A palletizing robot keeps its axis positions with a small battery board behind the connector plate on its base. This part closes the opening in that plate and brings the board out with it when the cell is changed.

Measured from the opening's centre:
- Opening 98 × 72 mm, with M4 threads in the plate at (±55, ±42)
- Board 90 × 64 mm, with holes at (±40, ±27); it sits on bought M3 standoffs, 10 mm long with 5 mm studs
- Free room on the plate's outside: 140 × 140 mm, between a connector's levers and other screws
- Load: the board's own weight
- Dusty hall, indoors
- 150 a year

The board must leave through the opening in one piece with its cover, so cover and carrier are the same flat plate. It is laser-cut from 4.76 mm mild steel. That thickness gives an M3 stud about nine turns, so the standoffs screw straight into the plate and need no nuts on the outside.

The outline is 126 × 100 mm. It overlaps the opening by 14 mm all round, which covers the gap against dust and leaves 8 mm from each screw's centre to the edge. The four screw holes are 4.5 mm, to take up the scatter of the plate's threads. The board has 4 mm to spare on every side as it passes through.

The M3 holes are drilled and tapped in a jig after cutting. The plate is then tumbled, to take off the burrs, and painted with plugs in the M3 holes, as paint in their threads would keep the standoffs out.

CAD program (CadQuery, mm):

```python
"""Battery hatch."""

import cadquery as cq

CLEAR = {3: 3.4, 4: 4.5, 5: 5.5, 6: 6.6, 8: 9, 10: 11, 12: 13.5, 16: 17.5}
SHEET = 4.76


def paired(points):
    """Each point and its mirror image across the X axis."""
    return [(x, side * y) for x, y in points for side in (1, -1)]


BOARD_HOLES = paired([(40, 27), (-40, 27)])
HATCH = (126, 100, 6)
HATCH_SCREWS = paired([(55, 42), (-55, 42)])

length, width, radius = HATCH
holes = [(HATCH_SCREWS, CLEAR[4]), (BOARD_HOLES, 3)]

plate = (
    cq.Workplane("XY")
    .box(length, width, SHEET, centered=(True, True, False))
    .edges("|Z")
    .fillet(radius)
)
for points, d in holes:
    plate = plate.faces(">Z").workplane(origin=(0, 0, 0)).pushPoints(points).hole(d)

result = plate
```
